- Carries the slipping clutch of a walking toy and drives both legs.
- Datum: the shaft's middle; distances along its axis.
- Bearings: greased 3.7 mm bores, from 7.35 to 10 at each side.
- Leg eccentrics: one at each end, from 10.3 to 14.2. They must stand exactly opposite each other and never slip. Ribs of the body are 14.7 out.
- Clutch: a loose gear with a 3.7 mm bore from 0 to +4, and an acetal hub with a 3.42 mm bore from +4 to +7.1 that turns with the shaft. A coil spring, 5.2 across, pushes the gear toward the hub from a seat at −6.1, with 18 N, or 23 N while it slips.
- Load: 100 mN m as a rule, 170 if the clutch runs dry; 102 N sideways at 12.5 from the middle when a foot is shoved.
- 84 rpm, 120,000 a year.

The timing of the legs must come from the shaft's shape, since an assembler can't judge 180 degrees by eye. Both ends are hexagons, 3 mm over flats and in line with each other. Two equal eccentrics, the second turned end for end with its throw to the other side, then stand exactly opposite. A hexagon would also take the second one in five wrong places, but the nearest is 60 degrees off, which an assembler does see.

Between them the shaft is a 3.5 mm round, which runs in both bearings with 0.2 mm of clearance. The hexagon's corners lie within that round, so the gear and the bearings pass over it freely. The hub is pressed over a straight knurl on the round, since a plain press in acetal relaxes with time and may slip at 170 mN m. The knurl runs from +4.5 to +6.8 and has 36 grooves. Its crests, 3.6 mm across, stand 0.09 mm a side proud of the hub's bore. Even if the hub stretches by half of that and they bite only 0.045 mm, 170 mN m puts 170 / 1.75 = 97 N on 36 × 0.045 × 2.3 = 3.7 mm² of acetal. That is 26 MPa, less than half of what acetal yields at. The gear still passes over the crests with 0.1 mm of clearance. A collar 5.6 mm across and 1 mm thick seats the spring and stops 0.25 mm short of the bearing.

At this volume the shape suits cold heading from soft steel wire: the collar is upset, not turned from thicker bar, and the knurl is rolled, so that its grooves give the metal for its crests. A shoved foot bends the shaft most in its bearing: 102 × 3.8 = 388 N mm over a section modulus of 4.2 mm³ is 92 MPa, low for headed steel.

The model, in CadQuery:

```python
"""Crankshaft."""

import math

import cadquery as cq

CRANK_D, CRANK_HEX, CRANK_HALF, COLLAR = 3.5, 3, 14.2, (-7.1, -6.1, 5.6)  # hexagon ends set the two throws opposite
SHEAVE_X = 10.3
KNURL, GROOVES = (4.5, 6.8, 3.6), (36, 0.125)  # from, to and across its crests, which grip the clutch hub; count and depth


def crankshaft_profile():
    r, (x0, x1, d), (k0, k1, crests) = CRANK_D / 2, COLLAR, KNURL
    end = [(r, CRANK_HALF - 0.5), (r - 0.5, CRANK_HALF), (0, CRANK_HALF)]
    knurl = [(r, k0), (crests / 2, k0), (crests / 2, k1), (r, k1)]
    return [(radius, -x) for radius, x in reversed(end)] + [(r, x0), (d / 2, x0), (d / 2, x1), (r, x1)] + knurl + end


shaft = cq.Workplane("XZ").polyline(crankshaft_profile()).close().revolve(360, (0, 0, 0), (0, 1, 0))

for side in (1, -1):
    shaft = shaft.cut(
        cq.Workplane("XY")
        .workplane(offset=side * SHEAVE_X)
        .circle(CRANK_D)
        .polygon(6, CRANK_HEX / math.cos(math.pi / 6))
        .extrude(side * (CRANK_HALF - SHEAVE_X))
    )

# the knurl's grooves: squares that point inward
grooves = (
    cq.Workplane("XY")
    .workplane(offset=KNURL[0])
    .polarArray(KNURL[2] / 2, 0, 360, GROOVES[0])
    .polygon(4, 2 * GROOVES[1])
    .extrude(KNURL[1] - KNURL[0])
)

result = shaft.cut(grooves)
```
